Two hydraulic cylinders on a reach truck, one for reach and one for mast tilt, each end in an eye on a pin. Design the lug that carries the pin; lugs work in pairs, one on either side of the eye.

Measured from the pin's axis:

- The pin is 24.9 mm in diameter. The eye is 50 mm in diameter and 30 mm wide, and needs 0.5 mm of play on each side.
- The flat steel cross member that carries the lugs is 31 mm away.
- A keeper plate, 37 mm across round the pin and 18 mm wide at its screw, lies on the outside of one lug. Its M6 screw sits 23 mm from the pin's axis, toward the cross member, and the plate ends 30.5 mm from the axis.
- The worst load comes from the tilt cylinder at 180 bar: 56 kN pushing toward the cross member, or 39 kN pulling away, shared by the pair.
- One part must serve every position. Yearly need: 800.

Each lug takes half the load: 28 kN pushing and 19.5 kN pulling. A flat plate welded on edge carries both in its own plane, so I cut it by laser from 12 mm S355.

It is 60 mm wide with a full 30 mm radius round the pin. Pin pressure is 28,000 / (25 x 12) = 93 MPa. Beside the hole 35 x 12 mm remain, which the pull loads to 46 MPa. The straight base ends 31 mm from the pin, leaving the eye 6 mm clear of the cross member.

The 25 mm hole is reamed in line through both lugs after welding. The laser cuts it at 24 mm, to leave metal for the reamer; the model shows it finished. Reamed singly, the pair would be pulled out of line by the weld.

Every lug has the M6 thread through it, 23 mm from the pin, so any lug can take the keeper. The keeper ends close to the cross member, so the weld bead must stop short behind it.

The model, in FreeCAD:

```python
"""Clevis lug."""

import FreeCAD as App
import Part
from FreeCAD import Vector

PIN_D = 25
CLEVIS_T = 12
CLEVIS_W = 60
CLEVIS_BASE = 31
CLEVIS_FLAG = 23

z = -CLEVIS_T / 2
a = Vector(-CLEVIS_BASE, -CLEVIS_W / 2, z)
b = Vector(0, -CLEVIS_W / 2, z)
c = Vector(CLEVIS_W / 2, 0, z)
d = Vector(0, CLEVIS_W / 2, z)
e = Vector(-CLEVIS_BASE, CLEVIS_W / 2, z)
outline = Part.Wire([
    Part.LineSegment(a, b).toShape(),
    Part.Arc(b, c, d).toShape(),
    Part.LineSegment(d, e).toShape(),
    Part.LineSegment(e, a).toShape(),
])
lug = Part.Face(outline).extrude(Vector(0, 0, CLEVIS_T))

pin = Part.makeCylinder(PIN_D / 2, CLEVIS_T + 2, Vector(0, 0, z - 1))
# M6 tapped hole, threaded right through
thread = Part.makeCylinder(6 / 2, CLEVIS_T + 2, Vector(-CLEVIS_FLAG, 0, z - 1))
lug = lug.cut(pin).cut(thread)

result = lug
Part.show(result)
```
